- Needed: 1,500 a year, six for each pavement delivery robot.
- Job: grip, and soften kerbs, on a wheel with its motor inside. Running diameter 200 mm.
- Datum: the tyre's middle plane on the axle; outboard is positive.
- Rim: 152 mm in diameter from -22 to +18 mm. There a shoulder steps down to 134 mm.
- Inboard, a motor cover of 150 mm diameter reaches -27 mm and must come off past the tyre.
- Outboard, a hub cap of 140.4 mm diameter starts at +19 mm.
- The robot's side panel stands 31 mm inboard of the middle plane.
- Load: 200 N standing, 2,000 N when the robot rolls off a kerb, and 14 N m of drive torque.
- Wet paving, grit and road salt. It must not go flat.

A tyre that can't go flat is solid, so this one is natural rubber, 24 mm thick over the rim and 54 mm wide, with low ribs on the sidewalls. It is pressed in a two-part mould that opens along the axle.

The tread follows from that. Its grooves, 36 a side and 2.5 mm deep, have walls parallel to the axle and run out through the rounded shoulders, so each mould half draws straight off. A plain band 5 mm wide separates them at the middle.

The bore is 152.1 mm and runs straight to the inboard side, which lets the motor cover pass. Outboard, a lip of 142 mm inside diameter meets the rim's shoulder and sets the tyre's place, with room for the hub cap inside it. The tyre is bonded on: 14 N m at 76 mm radius is 184 N, spread over some 18,000 mm², or 0.01 MPa.

The part in CadQuery (millimetres):

```python
"""Tyre."""

import cadquery as cq

SIDES = (-1, 1)  # inboard, outboard
TYRE_R, TYRE_HALF, TYRE_LIP_R, TYRE_RIB_R, TYRE_RIB, TREAD_COUNT, TREAD_DEEP = 100, 27, 71, 80, 0.8, 36, 2.5
RIM_R = 76
RIM_STEP = 18


def outline(corners):
    """A face through corners (x, y), or (x, y, radius) where they are rounded."""
    points = [c[:2] for c in corners]
    sketch = cq.Sketch().polygon(points + points[:1])
    for x, y, radius in (c for c in corners if len(c) > 2):
        sketch.reset().vertices(cq.selectors.NearestToPointSelector((x, y, 0))).fillet(radius)
    return sketch.reset()


def spin(profile):
    """Revolves (radius, z) about Z."""
    return cq.Workplane("XZ").placeSketch(outline(profile)).revolve(360, (0, 0, 0), (0, 1, 0))


def tyre_section(sink=0):
    half, top = TYRE_HALF - sink, TYRE_R - sink
    return [(TYRE_LIP_R, -half), (top - 6, -half, 15 - sink), (top, -7, 20), (top, 7, 20), (top - 6, half, 15 - sink), (TYRE_LIP_R, half)]


grooves = (
    cq.Workplane("XY")
    .transformed(offset=(TYRE_R - 5, 0, 0), rotate=(0, 0, 42))
    .rect(34, 2.4)
    .extrude(TYRE_HALF + 1, both=True)
    .cut(spin(tyre_section(TREAD_DEEP)))
    .cut(cq.Workplane("XY").cylinder(4 * TYRE_HALF, 86))
    .cut(cq.Workplane("XY").cylinder(5, 2 * TYRE_R))
)

part = spin(tyre_section())
for side in SIDES:  # the rib on each sidewall
    part = part.union(
        spin([(TYRE_RIB_R + r, side * (TYRE_HALF + z)) for r, z in ((-1.5, 0), (-0.7, TYRE_RIB), (0.7, TYRE_RIB), (1.5, 0))])
    )
part = part.cut(cq.Workplane("XY", origin=(0, 0, RIM_STEP)).circle(RIM_R + 0.05).extrude(-60))

tread = cq.Compound.makeCompound(
    [
        groove.moved(cq.Location((0, 0, 0), (0, 0, 1), i * 360 / TREAD_COUNT))
        for i in range(TREAD_COUNT)
        for groove in grooves.solids().vals()
    ]
)
result = part.cut(cq.Workplane(obj=tread))
```
